Between a punch's return spring and its guide sits a ring that stops the punch on its way up. Take the guide's top face as datum.

- **Guide, below:** 35.5 mm across, with a socket 20 mm in diameter and 9 mm deep, opening to 21.2 mm at its mouth. The guide weighs 0.3 kg. It must hang on this ring when the tool is lifted, yet pull off by hand.
- **Punch, through the middle:** a 12 mm stem. Its 45 degree shoulder is 15.875 mm across at 8 mm below the datum and has an R2 root at the stem.
- **Spring, above:** 22 mm inside, 34 mm outside, its lower end 5 mm above the datum. It pushes with 1.0 kN at rest and 2.1 kN at most, and must stay centred.

The stem slides through by up to 13 mm, 600 times a minute, in oil mist. Quantity: 4,000 a year.

The ring takes repeated blows from the shoulder, so it is 42CrMo4 at about 40 HRC, tough rather than very hard. It is turned from bar.

- The flange matches the guide's 35.5 mm and is 5 mm thick. A 21 mm spigot, 8 mm high and chamfered, centres the spring.
- A 19.8 mm plug enters the socket by 8 mm, 1 mm short of its depth, so the flanges meet first.
- The guide hangs on an O-ring, 17 x 1.8 mm. The groove floor is 17 mm across, which leaves 1.5 mm in the socket and a squeeze of 17%. The groove is 2.5 mm wide to give the rubber room.
- A 90 degree countersink seats the shoulder. The bore is 12.25 mm, and its edge is rounded to R2. A sharp edge would ride on the shoulder's root instead of letting the cones meet.

CAD program (FreeCAD, mm):

```python
"""Collar."""

import FreeCAD as App
import Part
from FreeCAD import Vector

RECESS = 1  # the punch's tip rests this far inside the guide's lower end
EDGE = 0.4  # broken edges
GUIDE_L = 115
FLANGE_D = 35.5
SOCKET_D = 20
TRUNK_D = 15.875
TRUNK_TOP = 106
SHOULDER_R = 2
COLLAR_T = 5
COLLAR_BORE = 12.25
PLUG_D, PLUG_L = SOCKET_D - 0.2, GUIDE_L - RECESS - TRUNK_TOP
SPIGOT_D, SPIGOT_L, SPIGOT_CHAMFER = 21, 8, 1  # centres the spring
RING_BORE = 17
GLAND_W = 2.5
GLAND_Z = -4.5


def rims(body, d):
    """The circular edges of one diameter, lowest first."""
    edges = [e for e in body.Edges if isinstance(e.Curve, Part.Circle) and abs(2 * e.Curve.Radius - d) < 1e-3]
    return sorted(edges, key=lambda e: e.CenterOfMass.z)


collar = Part.makeCylinder(SPIGOT_D / 2, COLLAR_T + SPIGOT_L)
collar = collar.makeChamfer(SPIGOT_CHAMFER, [rims(collar, SPIGOT_D)[-1]])
flange = Part.makeCylinder(FLANGE_D / 2, COLLAR_T)
plug = Part.makeCylinder(PLUG_D / 2, PLUG_L, Vector(0, 0, -PLUG_L))
collar = collar.multiFuse([flange, plug]).removeSplitter()
collar = collar.makeChamfer(EDGE, [*rims(collar, FLANGE_D), rims(collar, PLUG_D)[0]])

gland_base = Vector(0, 0, GLAND_Z - GLAND_W / 2)
gland = Part.makeCylinder(SOCKET_D / 2, GLAND_W, gland_base)
gland = gland.cut(Part.makeCylinder(RING_BORE / 2, GLAND_W, gland_base))
collar = collar.cut(gland)

# The countersink seats the punch's shoulder
bottom = Vector(0, 0, -PLUG_L)
collar = collar.cut(Part.makeCylinder(COLLAR_BORE / 2, PLUG_L + COLLAR_T + SPIGOT_L + 1, bottom))
collar = collar.cut(Part.makeCone(TRUNK_D / 2, 0, TRUNK_D / 2, bottom))  # 90 degrees
collar = collar.makeFillet(SHOULDER_R, [rims(collar, COLLAR_BORE)[0]])

result = collar
Part.show(result)
```
